The control head on a pallet truck's tiller is a black plastic shell, open at its flat back. It needs a lid that also carries the push buttons.

Positions are from the centreline and the shell's lower edge:
- The shell's middle is 100 mm wide and 152 high, with 12 mm corners. A tapering wing runs out each side to 130 mm, ending between 35 and 52 mm up.
- Screw posts for 2.9 mm tapping screws: 39 mm out at 16 and 136 up; 116 mm out at 34.5 up.
- Three 12 mm panel buttons, 22 mm apart, at 132 up.
- The shell hangs on a handle bar 108 mm up and could turn about it. The metal arm below offers two M4 threads, 30 mm out and 8 mm under the edge, flush with the shell's back.
- Knocks and firm thumbs are normal.
- 200 a year.

Because the shell's back is flat, the cover can be a flat sheet: 3 mm black ABS, routed and drilled in one set-up. A laser won't do: it melts the edges of ABS and drives off hydrogen cyanide. At 200 a year the flat sheet saves a mould, and a change of buttons needs only a new cutting file.

Its outline repeats the shell's, wings included, so the edges line up. Six 3.2 mm holes match the screw posts, two of them out in the wings, where a long thin edge would otherwise lift. The buttons go through 12.2 mm holes and clamp on the sheet with their own nuts.

Below the shell the cover runs on as a tab, 80 mm wide and 15 mm deep, with two 4.5 mm holes for the arm's threads. This ties the shell to the arm 116 mm below the handle bar, so it can't turn on the bar when someone leans on the buttons.

Knocked ABS cracks from sharp inner corners. The four where the wings and the tab leave the middle therefore have a radius of 1.5 mm, which a 3 mm cutter leaves by itself.

The part in OpenSCAD (millimetres):

```openscad
// Head cover. The origin is on the centreline, 42 mm below the shell's lower edge; z = 0 lies on the shell's back.

$fn = 96;

GRIP_END = 163;
GUARD_SEAT = [[50, 42], [GRIP_END, 92]];  // the arm's seat under a wing, from and to
WING_END = 130;  // how far out the wing ends
HEAD_TOP = 194;
HEAD_CORNER = 12;
HEAD_BLEND = 1.5;  // in the inner corners, where the wings and the tab leave the middle
HEAD_COVER_T = 3;
HEAD_BUTTONS = [for (x = [-22, 0, 22]) [x, 174]];
HEAD_COVER_SCREWS = [for (s = [-1, 1], p = [[39, 58], [39, 178], [116, 76.5]]) [s * p[0], p[1]]];
HEAD_TAB = [80, 27];  // the cover's tab on the arm: width, lower edge
HEAD_TAB_SCREWS = [for (x = [-30, 30]) [x, 34]];
CLEAR_4 = 4.5;  // clearance hole for M4
ARC_STEPS = 24;  // facets in each rounded corner of an outline
eps = 0.01;

module holes(points, d) {
    for (p = points)
        translate([p[0], p[1], -HEAD_COVER_T - eps])
            cylinder(d = d, h = HEAD_COVER_T + 2 * eps);
}

function unit(v) = v / norm(v);

// The arc of radius r that rounds corner p between its neighbours a and b.
function corner_arc(a, p, b, r) =
    let (
        u = unit(a - p),
        v = unit(b - p),
        half = acos(u * v) / 2,
        centre = p + unit(u + v) * r / sin(half),
        start = p + u * r / tan(half) - centre,
        from = atan2(start[1], start[0]),
        sweep = (cross(u, v) < 0 ? 1 : -1) * (180 - 2 * half)
    )
    [for (i = [0 : ARC_STEPS])
        let (t = from + sweep * i / ARC_STEPS)
        centre + r * [cos(t), sin(t)]];

function xy(c) = [c[0], c[1]];

// A face through corners [u, v, radius].
module outline(corners) {
    n = len(corners);
    polygon([
        for (i = [0 : n - 1])
            each corner_arc(
                xy(corners[(i + n - 1) % n]),
                xy(corners[i]),
                xy(corners[(i + 1) % n]),
                corners[i][2])
    ]);
}

module both_sides(half) {
    outline(concat(half, [for (i = [len(half) - 1 : -1 : 0]) [-half[i][0], half[i][1], half[i][2]]]));
}

// The middle and the wings, seen from behind.
module head_outlines() {
    root = GUARD_SEAT[0][0];
    low = GUARD_SEAT[0][1];
    end = GUARD_SEAT[1][0];
    high = GUARD_SEAT[1][1];
    tip = low + (high - low) * (WING_END - root) / (end - root);

    both_sides([[root, low, HEAD_CORNER], [root, HEAD_TOP, HEAD_CORNER]]);
    both_sides([[root, low, 30], [WING_END, tip, 6], [WING_END, tip + 17, 6], [root + 20, tip + 2, 60]]);
}

module head_tab() {
    both_sides([[HEAD_TAB[0] / 2, HEAD_TAB[1], 6], [HEAD_TAB[0] / 2, HEAD_TAB[1] + 30, 6]]);
}

module head_cover() {
    difference() {
        translate([0, 0, -HEAD_COVER_T])
            linear_extrude(height = HEAD_COVER_T)
                offset(r = -HEAD_BLEND)
                    offset(delta = HEAD_BLEND) {
                        head_outlines();
                        head_tab();
                    }
        holes(HEAD_TAB_SCREWS, CLEAR_4);
        holes(HEAD_COVER_SCREWS, 3.2);
        holes(HEAD_BUTTONS, 12.2);
    }
}

head_cover();
```
